Behind the keypad of our wire feeder there is a way from the open wire bay to the mains. It has to be shut against fingers and loose wire, 0.8 mm at the thinnest, by a guard that cannot be undone from the wire bay.

Millimetres: x from the case's middle, y from the front, z from the shelf. Above z = 240 the front leans back 32°; depths are square to that slope, from its outer face. The keypad's board is fitted first, and its screw ends reach 16 deep. The wall between the bays has its wire-side face at x = 22. It stops 36 deep behind the slope, and reaches the upright front only below z = 224. It offers two M4 screws from the mains side, 46 deep, at z = 275 and 345.

The chassis bounds the space with inner faces at x = -118.5, y = 1.5 and z = 397.5. The last is the front's top flange, which ends at y = 125; behind it the underside of the case's top lies at z = 399. The wall's own top flange, bent toward the wire side, begins at y = 142. The guard carries no load. Please plan for 400 a year.

A plate parallel to the slope covers the whole keypad on the wire side with one flat face. I set it 19 mm deep, 3 mm behind the screw ends. It runs from close to the upright front, at z = 207 and so below the wall's cut-out, up to the case's top flange. At the left side, the bottom and the top it stops 0.3 mm short of the chassis: room to slip it in, yet less than the thinnest wire. The rounded left corners leave 1 mm and more, and the bend's lower end leaves a hole of 1.1 mm beside the wall, enough for the thinnest wire. So all three are filled with silicone sealant once the guard is screwed on, and then tested with wire. Whoever takes the guard out has to renew the sealant and the test.

On the right a flange folds back along the dividing wall, from 19 to 55 mm deep. It laps the wall by 19 mm and leaves 9 mm beyond the screws' centres. Its two holes are 5.4 mm, for M4 clinch nuts. The screw heads then lie in the mains bay, out of reach from the wire bay.

The upper edge of bend and flange is stepped to follow the case. A straight edge, low enough to clear the wall's top flange, would leave a slot about 20 mm long and 2 to 4 mm high, through which wire reaches the mains. So the edge lies at z = 397.2 as far as y = 125.3, and from there a tongue rises to z = 398.7 as far as y = 141.6. That leaves 0.3 mm below the case and 0.4 mm in front of the wall's top flange. Behind the tongue the edge drops to z = 395, to clear that flange's bend. The guard's last move into place is straight up, so that the tongue passes between the two flanges.

One bend and a few cuts suit laser-cut DC01, powder-coated. It is 1.5 mm thick.

The model, in build123d:

```python
"""Board shield. Shuts the keypad's board, and the way past it to the mains, off from the wire bay."""

from math import cos, radians, sin, tan
from build123d import *

CUT = Mode.SUBTRACT
LEFT = (-1, 0, 0)
RIGHT = (1, 0, 0)
CLINCH = {3: (4.2, 6.3, 1.5), 4: (5.4, 7.9, 2.0), 5: (6.4, 8.7, 2.0)}  # hole, body across, body high
SLOT_PLAY = 0.3  # gap between the guard and the chassis
CASE_W = 240
CASE_H = 400
T, SKIN = 1.5, 1.0  # black chassis, red covers
KNEE_Z, SLOPE = 240, 32  # the front leans back above the knee
HALF = CASE_W / 2
DECK_Z = CASE_H - SKIN
WALL_X = 22  # wire-bay face of the partition
PANEL = Plane((0, 0, KNEE_Z), RIGHT, (0, -cos(radians(SLOPE)), sin(radians(SLOPE))))
SHIELD_DEEP, SHIELD_EDGE, SHIELD_SCREWS_AT = 19, 55, (46, (275, 345))  # behind the front: the shield, its flange's edge, its screws with their heights
SHIELD_TONGUE = (125.3, 141.6)  # its ends, between the top flanges of front and wall


def peg(point, along, d, length, mode=Mode.ADD):
    with BuildSketch(Plane(point, z_dir=along)) as circle:
        Circle(d / 2)
    extrude(circle.sketch, length, dir=along, mode=mode)


def drill(point, along, d, depth):
    peg(point, along, d, depth, CUT)


def outline(points, plane=Plane.XY, corner=0):
    """The sketch of a polygon. Its corners are rounded alike, or by a point's third number."""
    with BuildSketch(plane) as sketch:
        Polygon(*[p[:2] for p in points], align=None)
        for x, y, radius in [(*p, corner)[:3] for p in points]:
            if radius:
                fillet(sketch.vertices().sort_by_distance((x, y, 0))[0], radius)
    return sketch.sketch


def slab(points, z0, z1, mode=Mode.ADD, plane=Plane.XY, corner=0):
    """An outline on the plane, extruded from z0 to z1."""
    extrude(outline(points, plane.offset(z0), corner), z1 - z0, dir=plane.z_dir, mode=mode)


def flange(a, b, out, up, leg, t=T, angle=90, mitre=(0, 0)):
    """A bend of inner radius t and its straight leg. a to b: where it starts on the outer face; out: onward in the sheet; up: to the inside."""
    a, b, out, up = map(Vector, (a, b, out, up))
    along, turn = (b - a).normalized(), radians(angle)
    arc = lambda r, f: a + up * 2 * t + (out * sin(f * turn) - up * cos(f * turn)) * r
    bend = Wire([Edge.make_three_point_arc(*(arc(2 * t, f) for f in (0, 0.5, 1))), Edge.make_line(arc(2 * t, 1), arc(t, 1)),
                 Edge.make_three_point_arc(*(arc(t, f) for f in (1, 0.5, 0))), Edge.make_line(arc(t, 0), a)])
    p, way = arc(2 * t, 1), (out * cos(turn) + up * sin(turn)) * leg
    q = p + b - a
    face = Face(Wire.make_polygon([p, q, q + way - along * leg * tan(radians(mitre[1])), p + way + along * leg * tan(radians(mitre[0]))]))
    add([Solid.extrude(Face(bend), b - a), Solid.extrude(face, arc(t, 1) - p)])


def behind_front(depth, z):
    """The y of a point that lies so deep behind the sloped front."""
    return (z - KNEE_Z) * tan(radians(SLOPE)) + depth / cos(radians(SLOPE))


SHIELD_SCREWS = [(behind_front(SHIELD_SCREWS_AT[0], z), z) for z in SHIELD_SCREWS_AT[1]]

left, bend, lean = T + SLOT_PLAY - HALF, WALL_X - 2 * T, radians(SLOPE)
low = (T + SLOT_PLAY - SHIELD_DEEP * cos(lean)) / sin(lean)
high = (DECK_Z - T - SLOT_PLAY - KNEE_Z + SHIELD_DEEP * sin(lean)) / cos(lean)
# On fitting, silicone sealant fills the left corners and the bend's lower end
with BuildPart() as shield:
    slab([(left, low, 4), (bend, low), (bend, high), (left, high, 2)], -SHIELD_DEEP - T, -SHIELD_DEEP, plane=PANEL)
    flange(*[PANEL.from_local_coords((bend, s, -SHIELD_DEEP)) for s in (low, high + 4 * T)], RIGHT, -PANEL.z_dir, SHIELD_EDGE - SHIELD_DEEP - 2 * T,
           mitre=(0, -SLOPE))
    # Its upper edge runs under the front's top flange, rises as a tongue to the case's top, and drops to clear the wall's top flange
    (start, end), under, tip, rear = SHIELD_TONGUE, DECK_Z - T - SLOT_PLAY, DECK_Z - SLOT_PLAY, DECK_Z - 2 * T - 1
    slab([(start - 20, under), (start, under), (start, tip), (end, tip), (end, rear), (end + 40, rear), (end + 40, CASE_H + 10), (start - 20, CASE_H + 10)],
         bend, WALL_X + T, CUT, Plane.YZ)
    for y, z in SHIELD_SCREWS:
        drill((WALL_X, y, z), LEFT, CLINCH[4][0], T)

result = shield.part
```
